Cables pass down through the hollow axis of a robot joint inside a fixed plastic sleeve. One part above the joint must hold both the sleeve and the cable bundle that arches into it.

Datum: joint axis, and the top of two cast posts.
- Posts: M5 threads at x −33, y ±68.
- Sleeve: 33 mm tube on the axis, hanging from a flange 58 mm across, cut flat at x 21, that rests on this part; its two M3 screws are at x −8, y ±22.5.
- Bundle: wrapped to 28 mm, upright, centre at x −66, gripped over 30 mm around a height of 71 mm with 4.8 mm cable ties; it may pull with 50 N.
- Room: a motor plate comes to x +22.6 at the same level; a pulley spins 11.5 mm below the posts' tops.

Two go into each robot, 800 a year.

The sleeve needs a level seat and the bundle an upright one, so I bend one piece of 3.04 mm DC01 steel. It is laser-cut, tapped and zinc plated.

The level part bridges the pulley from post to post. A 33.4 mm hole centres the sleeve, and two M3 threads in the sheet hold its flange, so no nuts are needed over the pulley. The edge toward the motor ends at x 21, which leaves 1.6 mm when the motor plate is closest.

The upright's outer face stands at x −52, exactly where a 28 mm wrap centred at −66 touches it. It starts 50 mm wide and narrows to a 22 mm finger, which ends at 88 mm. Two pairs of notches 16 mm apart keep the ties in place.

A pull of 50 N at 71 mm gives 3,550 N mm. At the bend that is 3,550/(50 × 3.04²/6) = 46 MPa.

The model, in FreeCAD:

```python
"""Sleeve bracket."""

import math
import FreeCAD as App
import Part
from FreeCAD import Vector

SHEET = 3.04
SLEEVE_D = 33
SLEEVE_FLAT = 21
SLEEVE_SCREWS = [(-8, 22.5), (-8, -22.5)]
BRACKET_SCREWS = [(-33, 68), (-33, -68)]
BRACKET_LEG, BRACKET_GRIP, LEG_W, BEND_R = 49, 71, 50, 3  # BRACKET_GRIP is the height of the clamp's middle
FINGER_W = 22
FINGER_NECK = 16
WRAP_L = 30
TIE_W = 4.8
TIE_PITCH = 16
CLEARANCE = {3: 3.4, 4: 4.5, 5: 5.5, 6: 6.6, 8: 9, 12: 14}


def both_sides(half):
    return [*half, *((x, -y, r) for x, y, r in reversed(half))]


def rounded(rows):
    """A face on XY through the corners (x, y, radius)."""
    points, bends = [Vector(x, y, 0) for x, y, r in rows], []
    for k, (x, y, r) in enumerate(rows):
        c = points[k]
        a = (c - points[k - 1]).normalize()
        b = (points[(k + 1) % len(rows)] - c).normalize()
        half, inward = a.getAngle(b) / 2, (b - a).normalize()
        bends.append((c - a * (r * math.tan(half)), c + inward * (r * (1 / math.cos(half) - 1)), c + b * (r * math.tan(half))))
    edges = []
    for k, (start, middle, end) in enumerate(bends):
        previous = bends[k - 1][2]
        if (start - previous).Length > 1e-6:
            edges.append(Part.LineSegment(previous, start).toShape())
        if (end - start).Length > 1e-6:
            edges.append(Part.Arc(start, middle, end).toShape())
    return Part.Face(Part.Wire(edges))


def plan(half):
    """A symmetric outline."""
    return rounded(both_sides(half))


def drill(d, points):
    """Cutters for equal round holes through the flat."""
    return [Part.makeCylinder(d / 2, SHEET + 2, Vector(x, y, -1)) for x, y in points]


def bend():
    """The quarter turn between the flat and the leg."""
    outer = BEND_R + SHEET
    x, y = BEND_R - BRACKET_LEG, -LEG_W / 2

    def spot(r, angle):
        a = math.radians(angle)
        return Vector(x + r * math.cos(a), y, outer + r * math.sin(a))

    edges = [
        Part.Arc(spot(outer, 180), spot(outer, 225), spot(outer, 270)).toShape(),
        Part.LineSegment(spot(outer, 270), spot(BEND_R, 270)).toShape(),
        Part.Arc(spot(BEND_R, 270), spot(BEND_R, 225), spot(BEND_R, 180)).toShape(),
        Part.LineSegment(spot(BEND_R, 180), spot(outer, 180)).toShape(),
    ]
    return Part.Face(Part.Wire(edges)).extrude(Vector(0, LEG_W, 0))


def finger(grip):
    """One edge of a harness clamp's finger, out to its end; a notch keeps each of the two ties in place."""
    w, neck, half = FINGER_W / 2, FINGER_NECK / 2, TIE_W / 2 + 1
    notches = [row for x in (grip - TIE_PITCH / 2, grip + TIE_PITCH / 2) for row in ((x - half, w, 1), (x - half, neck, 1), (x + half, neck, 1), (x + half, w, 1))]
    return [(grip - WRAP_L / 2 - 2, w, 5), *notches, (grip + WRAP_L / 2 + 2, w, 3)]


def bracket():
    """Holds a joint's cable sleeve, and on its finger the upper end of the harness that twists in it."""
    root, w, (x, y) = BEND_R - BRACKET_LEG, LEG_W / 2, BRACKET_SCREWS[0]
    foot = plan([(root, w, 0), (x - 7, w, 2), (x - 7, y + 6.5, 5), (x + 6, y + 6.5, 5), (SLEEVE_FLAT, 22, 8)])
    upright = plan([(0, w, 0), (10, w, 5), *finger(BRACKET_GRIP - BEND_R - SHEET)])

    flat = foot.extrude(Vector(0, 0, SHEET))
    leg = upright.extrude(Vector(0, 0, SHEET))
    leg.Placement = App.Placement(Vector(-BRACKET_LEG, 0, BEND_R + SHEET), App.Rotation(Vector(0, 1, 0), -90))

    holes = drill(CLEARANCE[5], BRACKET_SCREWS) + drill(SLEEVE_D + 0.4, [(0, 0)]) + drill(3, SLEEVE_SCREWS)
    return flat.multiFuse([bend(), leg]).cut(holes).removeSplitter()


result = bracket()
Part.show(result)
```
